To keep a cat in, something must stand on the outdoor side of the flap and drop away on command. Take x from the centreline, y up from the housing's bottom edge and z from the door into the room: the flap is 7 mm thick about z 28 with its lower edge at y 38.3, and pushes outward with 38 N at x 0, where a wall at z 17 can back the part; its pivot pin, about 4 mm thick, is on the room side at (52.5, 30.5), z 25 to 41. Between them lie a magnet bridge (x ±7.4, underside y 33.5) and another catch (x ±5, z 32.7 to 38.7, with its arm beyond z 35.7). A cam at (20.5, 25.5), z 28.4 to 31.4, grows from 3 to 6.8 mm radius to press the part down against 1.5 N of drag at the flap, a 3.4 mm spring at x 34, z 33.7 lifts it from y 12 until it stops under the sill below the flap (underside y 35.2 at z 35.2), and a flap that returns late must push past it gently; 100,000 a year.

The pin is on one side of the flap and the work on the other, so the part has to be cranked. A 3 mm thick arm runs from the pin at z 32.2 to 35.2, clear of the other catch's arm. It steps round that catch's head, passes under the bridge as a 3.3 mm thick tongue, and rises behind the flap to y 41.6. That overlaps the flap by about 3.2 mm.

Acetal slides well on pin, cam and flap, and moulding makes the crank in one piece. The hub is 8.4 mm long to keep the long arm from tilting.

The cam works on a 4 mm post 31.4 mm from the pin, so 1.5 N at the head needs 1.5 x 52.5 / 31.4 = 2.5 N there. Its full lift turns the arm 6.4 degrees and drops the head by almost 6 mm, well below the flap. The head's flat face bars the flap. Its back slopes at 33 degrees, so a returning flap rides over it. The head is cored from behind to keep its walls even.

The model, in CadQuery:

```python
"""Outdoor catch."""

from math import cos, radians, sin, tan
import cadquery as cq

WALL = 2
PLAY = 0.3
DRAFT = 0.6
SIZE = 210
TAPER = 2.5
FLAP = 28
FACE = 41
SILL = 37.5
FLAP_T = 7
CATCH_W = 10
CATCH_TOP = 41.6
CATCH_KNEE = 38
SLOT_HALF = 6.5
BRIDGE_LOW = 33.5
ARM_T = 3
ARM_LOW = 21
PIN_D = 4
POST_D = 4
CHEEK = 2.2
CAM_Y = 25.5
CAM_Z = 28.4
CAM_T = 3
CAM_LOW = 3
CAM_SET = 24
EXIT = dict(pivot=(52.5, 30.5), cam=20.5, spring=34, layer=33.7, gap=0.3)  # outdoor catch
SPRING_D = 3.4
CRADLE = FLAP - FLAP_T / 2
TIP = FLAP_T / 2 + 1.2  # the catches' faces, which rise clear of a flap that a draught holds off centre
HEEL = 2 * FLAP - FACE + WALL  # where the outdoor catch's back is guided


def lean(length, angle=DRAFT):
    return length * tan(radians(angle))


def bar(x0, x1, y0, y1, z0, z1, draft=DRAFT):
    """A rectangle at z0 drawn out to z1, its walls leaning in by the draft."""
    return (
        cq.Workplane("XY", origin=((x0 + x1) / 2, (y0 + y1) / 2, z0))
        .rect(abs(x1 - x0), abs(y1 - y0))
        .extrude(z1 - z0, taper=draft)
    )


def disc(place, d, z0, z1, draft=DRAFT):
    """A circle at z0 drawn out to z1, its wall leaning in by the draft."""
    return cq.Workplane("XY", origin=(*place, z0)).circle(d / 2).extrude(z1 - z0, taper=draft)


def post(lock):
    """Where a catch's post rests, just clear of its cam."""
    r = CAM_LOW + POST_D / 2 + lock["gap"]
    return lock["cam"] + r * sin(radians(CAM_SET)), CAM_Y - r * cos(radians(CAM_SET))


def catch_slope(way):
    """What lies over a catch's sloped back, on the room's side (1) or the outdoor side (-1)."""
    tip, heel = FLAP + way * (TIP + 0.5), FLAP + way * (FACE - WALL - PLAY - FLAP)
    return (
        cq.Workplane("YZ")
        .polyline([
            (CATCH_TOP, tip),
            (CATCH_TOP + 50, tip),
            (CATCH_TOP + 50, heel + way * 50),
            (CATCH_KNEE, heel + way * 50),
            (CATCH_KNEE, heel),
        ])
        .close()
        .extrude(SIZE, both=True)
    )


def arm_fittings(lock):
    """The cam's post, the long hub and the spring's spigot of a catch"""
    rear = lock["layer"] - ARM_T / 2
    cam_post = disc(post(lock), POST_D, rear + 1, CAM_Z, 0.5).faces("<Z").edges().chamfer(0.6)
    hub = disc(lock["pivot"], PIN_D + 3.2, rear, CRADLE + WALL + PLAY, 0.5)
    spigot = (
        cq.Workplane("XZ", origin=(lock["spring"], ARM_LOW + 1, lock["layer"]))
        .circle(SPRING_D / 2 - 0.5)
        .extrude(3)
    )
    return cam_post, hub, spigot


def hub_bore(lock):
    """Tapers like the housing's pin"""
    return disc(lock["pivot"], PIN_D + 0.35, FACE, CRADLE, 0.5)


CRANK_TOP, CRANK_T = BRIDGE_LOW - 0.9, 3.3


def make_outdoor_catch():
    """Cranked round the indoor catch and under the bridge, to stand behind the flap"""
    lock, half = EXIT, CATCH_W / 2
    front, heel = lock["layer"] + ARM_T / 2, HEEL + PLAY
    high, low = CRANK_TOP, CRANK_TOP - 4.5
    rear = front - ARM_T

    arm = (
        cq.Workplane("XY", origin=(0, 0, rear))
        .polyline([
            (lock["cam"], ARM_LOW),
            (lock["spring"] + 2.5, ARM_LOW),
            (lock["spring"] + 2.5, low),
            (lock["cam"] - 6, low),
        ])
        .close()
        .extrude(ARM_T)
    )
    stop = SILL - WALL - lean(front - FLAP, TAPER)
    p = (
        bar(SLOT_HALF, lock["pivot"][0], low, high, rear, front, 0)
        .union(bar(SLOT_HALF + CHEEK + 0.8, SLOT_HALF + 7, low, stop, rear, front, 0))  # stops under the sill
        .union(arm)
        .union(disc(lock["pivot"], PIN_D + 3.6, rear, front, 0))
        .union(disc(post(lock), POST_D + 1.6, rear, front, 0))
    )
    for fitting in arm_fittings(lock):
        p = p.union(fitting)

    # the crank's top rises toward the head, for draft
    crank_top = (
        cq.Workplane("YZ")
        .polyline([
            (high, CAM_Z + CAM_T),
            (high + 0.4, FLAP - TIP),
            (high - 1, FLAP - TIP),
            (high - 1, CAM_Z + CAM_T),
        ])
        .close()
        .extrude(half - 0.1, both=True)
    )
    return (
        p.union(bar(SLOT_HALF, SLOT_HALF + CRANK_T, high - CRANK_T, high, rear, CAM_Z + CAM_T, 0))
        .union(bar(-half, SLOT_HALF + CRANK_T, high - CRANK_T, high, CAM_Z + CAM_T, CAM_Z - 0.5))
        .union(bar(-half, half, high - CRANK_T, high, CAM_Z + CAM_T, heel))
        .union(crank_top)
        .union(bar(0.1 - half, half - 0.1, high - 1, CATCH_TOP, FLAP - TIP, heel))
        .cut(catch_slope(-1))
        .cut(hub_bore(lock))
        .cut(bar(WALL - half, half - WALL, high - 1, SILL - 0.5, heel, FLAP - TIP - WALL, 2))
    )


result = make_outdoor_catch()
```
